A truck's hand tiller turns ±90° on a 25 mm spindle, and this part holds the spindle's two 6005 ball bearings (47 mm outside, 12 wide) in the truck's 8 mm steel deck. From the deck's top as z = 0, the bearings' outer faces lie at z = 12 and z = -60; above, the tiller's disc has its underside at z = 25 and a 12 mm peg at a radius of 42 mm that reaches down to z = 19 and needs stopping at both ends of the swing, with up to 1.4 kN. Hard pulls tilt the spindle with 92 Nm, an angle sensor fastens against the lower end by two M4 screws on a 57 mm circle, and we build 150 a year.

Both bearings must share one axis, so they belong in one turned piece, with both 46.98 mm seats ground in one holding. Between the seats the bore narrows by 5 mm, which gives each bearing a shoulder. The 92 Nm over 60 mm between bearing centres is about 1.5 kN on each, which the 9.5 mm wall takes without trouble.

The body is 66 mm across and drops through the deck. A flange 104 mm wide and 12 thick rests on top, held by four M8 button-head screws on an 84 mm circle. The peg sweeps over them 7 mm above the flange: their 4.4 mm heads clear it by 2.6 mm, while cap heads, 8 mm high, would block the tiller.

The same circle carries the stops: two 12 mm pins pressed into the flange. Peg and pin touch when they are 16.4° apart, so the pins stand at ±106.4° to stop the tiller at ±90°.

C45 gives firm holes for those pins. The sensor's M4 threads, 10 deep, are in the lower face.

The model, in CadQuery:

```python
"""Swivel housing; z = 0 is the flange's top, 12 above the deck's top, and the tiller's peg is on +x at mid-swing."""

import math
import cadquery as cq

SIDES = (-1, 1)  # near, far
PITCH = {3: 0.5, 4: 0.7, 5: 0.8, 6: 1, 8: 1.25, 10: 1.5, 12: 1.75}
CLEAR = {3: 3.4, 4: 4.5, 5: 5.5, 6: 6.6, 8: 9, 10: 11, 12: 13.5}
BEARING_SEAT = 46.98  # 47 N7, for bearing 6005
HOUSING_D, HOUSING_FLANGE, HOUSING_FLANGE_T, HOUSING_L, HOUSING_PCD = 66, 104, 12, 72, 84
STOP_D = 12
STOP_ANGLE = 90 + 2 * math.degrees(math.asin(STOP_D / HOUSING_PCD))


def ring(pcd, count, start=0):
    return [(pcd / 2 * math.cos(a := math.radians(start + k * 360 / count)), pcd / 2 * math.sin(a)) for k in range(count)]


def turned(*profile):
    """A profile (r, z) revolved about z."""
    return cq.Workplane("XZ").polyline(profile).close().revolve(360, (0, 0, 0), (0, 1, 0))


def tapped(d, depth, pitch=None):
    """A blind thread toward +z, with its core hole three pitches deeper."""
    pitch = pitch or PITCH[d]
    core, end = round(d - pitch, 1) / 2, depth + 3 * pitch
    return turned((0, 0), (d / 2, 0), (d / 2, depth), (core, depth), (core, end), (0, end + 0.6 * core))


HOUSING_SCREWS = ring(HOUSING_PCD, 4, 45)
SWIVEL_BEARING_W = 12  # 6005
STOP_PINS = [ring(HOUSING_PCD, 1, s * STOP_ANGLE)[0] for s in SIDES]
ANGLE_SENSOR_SCREWS = ring(57, 2, 90)


def housing_profile():
    r, rim, seat, w, end = HOUSING_D / 2, HOUSING_FLANGE / 2, BEARING_SEAT / 2, SWIVEL_BEARING_W, -HOUSING_L
    return [(seat + 0.5, end), (r - 1, end), (r, end + 1), (r, -HOUSING_FLANGE_T), (rim, -HOUSING_FLANGE_T), (rim, -1), (rim - 1, 0), (seat + 0.5, 0), (seat, -0.5), (seat, -w),
            (seat - 2.5, -w), (seat - 2.5, end + w), (seat, end + w), (seat, end + 0.5)]


part = turned(*housing_profile())
for d, holes in ((CLEAR[8], HOUSING_SCREWS), (STOP_D, STOP_PINS)):
    part = part.cut(cq.Workplane("XY").pushPoints(holes).circle(d / 2).extrude(-HOUSING_FLANGE_T))
for x, y in ANGLE_SENSOR_SCREWS:
    part = part.cut(tapped(4, 10).translate((x, y, -HOUSING_L)))

result = part
```
